Driven half of a rover arm's joint: it turns on a fixed sleeve and passes the motor's torque to the next tube. Datum: joint axis, and the hub's inner face.

- Sleeve: 30 mm, reaching 15 mm in. Bush between: 30 x 32 x 16 mm.
- Motor shaft: 6 mm with a flat 0.5 mm deep, ending 32 mm out. A steel jaw, 12 mm long and 28 mm across its round back, presses on the flat with 10 kN from two M4 screws, 14 mm apart and 26 mm out.
- Tube end: a spigot 10 mm in diameter and length, its shoulder 38 mm from the axis, 8 mm out; 3 mm pin parallel to the joint axis, 33 mm from it.
- Stop pins reach 3.5 mm in and meet the hub 21 mm from the axis, 8 mm either side of the tube's centreline.
- 8 N m both ways, without play. The hub must draw off outward.
- Two a year.

The clamp decides the material. The jaw's 10 kN presses the shaft into a 6 mm bore 16 mm long, which makes 104 MPa, and each M4 thread holds 5 kN. I take 7075-T6 and give the screws 10 mm of thread.

The shaft's flat is 3.3 mm wide. At the 8 N m peak the jaw's 10 kN moves 0.8 mm off its middle, half way to the edge, so the jaw can't tip.

The hub is a cup, 38 mm outside and 16 mm deep, with a 32 mm seat for the bush. Behind its floor stands a 28 mm boss, cut away 1.5 mm past the axis. That leaves a 1 mm gap under the jaw, so the screws always squeeze the shaft and never bottom. With the jaw loose, the hub slides off.

The lug is 16 mm square. Its flanks meet the stop pins, and its end takes the spigot. The shaft's hole is reamed while the boss is whole, so the reamer can't wander.

The model, in OpenSCAD:

```openscad
// Arm hub. Its boss is cut away on +y, where the jaw closes it.
//
// z runs outward along the joint's axis; the hub's inner face is z = 16.5.

$fn = 96;
eps = 0.01;

LEAD = 0.4;  // lead-in chamfer of bores, spigots and shaft ends
PRESS = 0.02;
ARM_MOTOR = [26, 100, 10, 1.5, 6, 20, 2.5, 19, 3];
SHAFT_FLAT = 0.5;
THIGH_PIN_D = 3;
THIGH_PIN_HOLE = THIGH_PIN_D - PRESS;
JOINT_WEB = 3;
JOINT_W = 16;
JOINT_GAP = 0.5;
LUG_END = 38;
SPIGOT = [10, 10];
HUB_START = JOINT_W + JOINT_GAP;
HUB_FLOOR = 2 * JOINT_W + JOINT_GAP;
SLEEVE_END = HUB_FLOOR - 1;
HUB_BOSS_Z = HUB_FLOOR + JOINT_WEB;
JOINT_FACE = SLEEVE_END - JOINT_WEB;
LUG_PIN_AT = LUG_END - SPIGOT[1] / 2;
ARM_JOINT = [38, [30, 32, 28], ARM_MOTOR, 4];
ARM_HUB_TOP = JOINT_FACE + ARM_MOTOR[5];  // the boss ends with its shaft
JAW_L = 12;
JAW_GAP = 1;
JAW_SCREW_AT = 7;
JAW_FACE = ARM_MOTOR[4] / 2 - SHAFT_FLAT;
JAW_Z = ARM_HUB_TOP - JAW_L / 2;

d = ARM_JOINT[0];
split = JAW_FACE - JAW_GAP;

// A hole down from z = 0 with a lead-in.
module bore(d, depth, lead = LEAD) {
    translate([0, 0, -depth])
        cylinder(d = d, h = depth + eps);
    if (lead > 0)
        rotate_extrude()
            polygon([[0, -lead], [d / 2, -lead], [d / 2 + lead, 0],
                     [d / 2 + lead, eps], [0, eps]]);
}

// A block between two corners.
module slab(low, high) {
    translate(low)
        cube(high - low);
}

// The seat of a tube end in a lug; the cross pin keeps the link's two axes parallel.
module lug_socket(start) {
    translate([LUG_END, 0, start + JOINT_W / 2])
        rotate([0, 90, 0])
            bore(SPIGOT[0], SPIGOT[1] + 0.5);
    translate([LUG_PIN_AT, 0, start + JOINT_W])
        bore(THIGH_PIN_HOLE, JOINT_W + eps, lead = 0);
}

// The boss that the motor's shaft drives, on its web.
module hub_boss(joint, top) {
    seat = joint[1][1];
    boss = joint[1][2];
    translate([0, 0, HUB_FLOOR - eps])
        cylinder(d = seat + 3, h = HUB_BOSS_Z - HUB_FLOOR + eps);
    translate([0, 0, HUB_FLOOR])
        cylinder(d = boss, h = top - HUB_FLOOR);
}

// The seat of the hub's bush, and the bore for the motor's shaft.
module hub_bores(joint, top) {
    seat = joint[1][1];
    motor = joint[2];
    translate([0, 0, HUB_START])
        rotate([180, 0, 0])
            bore(seat, JOINT_W);
    translate([0, 0, HUB_FLOOR])
        rotate([180, 0, 0])
            bore(motor[4], top - HUB_FLOOR + eps, lead = 0.3);
}

module eye_plan(d) {
    offset(r = -3.5) offset(delta = 3.5) {
        circle(d = d);
        translate([0, -JOINT_W / 2])
            square([LUG_END, JOINT_W]);
    }
}

difference() {
    union() {
        translate([0, 0, HUB_START])
            linear_extrude(JOINT_W)
                eye_plan(d);
        hub_boss(ARM_JOINT, ARM_HUB_TOP);
    }
    hub_bores(ARM_JOINT, ARM_HUB_TOP);
    slab([-d, split, HUB_BOSS_Z], [d, d, ARM_HUB_TOP + eps]);
    for (side = [-1, 1])
        translate([side * JAW_SCREW_AT, split, JAW_Z])
            rotate([-90, 0, 0])
                bore(ARM_JOINT[3], d / 2, lead = 0);
    lug_socket(HUB_START);
}
```
